A built-in servo motor needs its shaft. Positions in mm run backward from the motor's mounting face. A coupling hub with an 11 bore clamps on the front end, which stands 23 ahead of the face. The front bearing, bore 12, lies from -8 to 0. The rotor, bore 18, fills 3 to 51. A brake hub, bore 14 with a 5 wide keyway, fills 52 to 64. The rear bearing, bore 10, lies from 86.5 to 94.5. Behind it an encoder hub with a 6 bore, 5.7 deep, must be drawn onto the bearing's inner ring by an M3 screw. Torque peaks at 4 N m, at about 6 N m in a crash, and the brake holds 4.1 N m. Speed is 3,372 rpm, inside a closed motor. 400 shafts are needed a year.

Strength is easy here: 6 N m on the 11 mm end gives 16 x 6,000 / (π x 11³) = 23 MPa. What matters is that all seats run true. The shaft is turned from heat-treated 42CrMo4, and its journals, seats and output end are ground in one holding.

A 21 mm collar stops the rotor at 3 mm. From there the diameters only fall towards the rear, so rotor, brake hub and rear bearing all slide on from that end. The front bearing comes from the other.

The rotor is bonded, so its seat is 17.96 mm and leaves a film of adhesive. Over 48 mm of length, 6 N m shears it at only 0.25 MPa. Bearing journals are 0.01 mm oversize for a light press, and the brake seat 0.02 mm, with a keyway 3 mm deep.

The rear journal ends 0.5 mm inside the bearing, so the encoder's hub meets the inner ring and not the shaft. The stub behind it, 5.99 mm in diameter, has the M3 thread.

The model, in OpenSCAD:

```openscad
// Motor shaft.

$fn = 96;
eps = 0.01;

PITCH = 0.5;  // ISO metric coarse, M3
LEAD_IN = 0.5;
SMALL_TAP = [3, 8, 9.5];  // d, depth, drilled
OUTPUT_D = 11;
OUTPUT_L = 23;
BOND = 0.04;  // play of the rotor's bonded seat, steel on steel
TIGHT = 0.01;  // a ground journal in a bearing's bore
FRONT_BEARING = [12, 28, 8, 17.1];  // 6001
REAR_BEARING = [10, 26, 8, 15.1];  // 6000
FRONT_BEARING_S = -8;
STACK_S = 3;
STACK_L = 48;
STACK_END = STACK_S + STACK_L;
ROTOR_BORE = 18;
REAR_BEARING_S = 86.5;
BRAKE_HUB_S = STACK_END + 1;
BRAKE_HUB_L = 12;
BRAKE_HUB_BORE = 14;
PARALLEL_KEY_B = 5;
PARALLEL_KEY_H = 5;
PARALLEL_KEY_L = 12;
KEY_S = BRAKE_HUB_S + 0.3;
KEYWAY_DEEP = 3;
KEY_FLOOR = BRAKE_HUB_BORE / 2 - KEYWAY_DEEP;
DISC_HUB_S = REAR_BEARING_S + REAR_BEARING[2];
STUB_D = 6;
STUB_END = 99.7;
SHAFT_STEPS = [  // diameter, and the z at which it ends
    [OUTPUT_D, FRONT_BEARING_S - 1],
    [FRONT_BEARING[0] + TIGHT, FRONT_BEARING_S + FRONT_BEARING[2]],
    [16, STACK_S - 2],
    [21, STACK_S],
    [ROTOR_BORE - BOND, BRAKE_HUB_S],
    [BRAKE_HUB_BORE + 2 * TIGHT, BRAKE_HUB_S + BRAKE_HUB_L + 2],
    [13, REAR_BEARING_S],
    [REAR_BEARING[0] + TIGHT, DISC_HUB_S - 0.5],
    [STUB_D - TIGHT, STUB_END]
];

// The chamfer of a step of diameter d beside one of diameter other.
function lead_in(d, other) =
    d - other > 3 * LEAD_IN ? LEAD_IN : max(d - other, 0) / 2;

// Radius and z from the output end to the encoder's stub; each step has a lead-in.
function shaft_profile() = [
    for (k = [0 : len(SHAFT_STEPS) - 1])
        let (
            d = SHAFT_STEPS[k][0],
            end = SHAFT_STEPS[k][1],
            start = k == 0 ? -OUTPUT_L : SHAFT_STEPS[k - 1][1],
            first = lead_in(d, k == 0 ? 0 : SHAFT_STEPS[k - 1][0]),
            last = lead_in(d, k == len(SHAFT_STEPS) - 1 ? 0 : SHAFT_STEPS[k + 1][0])
        )
        each [
            [d / 2 - first, start],
            [d / 2, start + first],
            [d / 2, end - last],
            [d / 2 - last, end]
        ]
];

// A flat-bottomed hole, down from the origin.
module sink(d, depth) {
    translate([0, 0, -depth])
        cylinder(d = d, h = depth + eps);
}

// A tapped hole and its deeper core drill.
module blind(hole) {
    sink(hole[0], hole[1]);
    sink(hole[0] - PITCH, hole[2]);
}

module keyway_plan() {
    hull()
        for (side = [-1, 1])
            translate([0, side * (PARALLEL_KEY_L - PARALLEL_KEY_B) / 2])
                circle(d = PARALLEL_KEY_B);
}

module shaft() {
    difference() {
        rotate_extrude()
            polygon(concat([[0, -OUTPUT_L]], shaft_profile(), [[0, STUB_END]]));

        translate([0, KEY_FLOOR, KEY_S + PARALLEL_KEY_L / 2])
            rotate([-90, 0, 0])
                linear_extrude(height = PARALLEL_KEY_H)
                    keyway_plan();

        translate([0, 0, STUB_END])
            blind(SMALL_TAP);
    }
}

shaft();
```
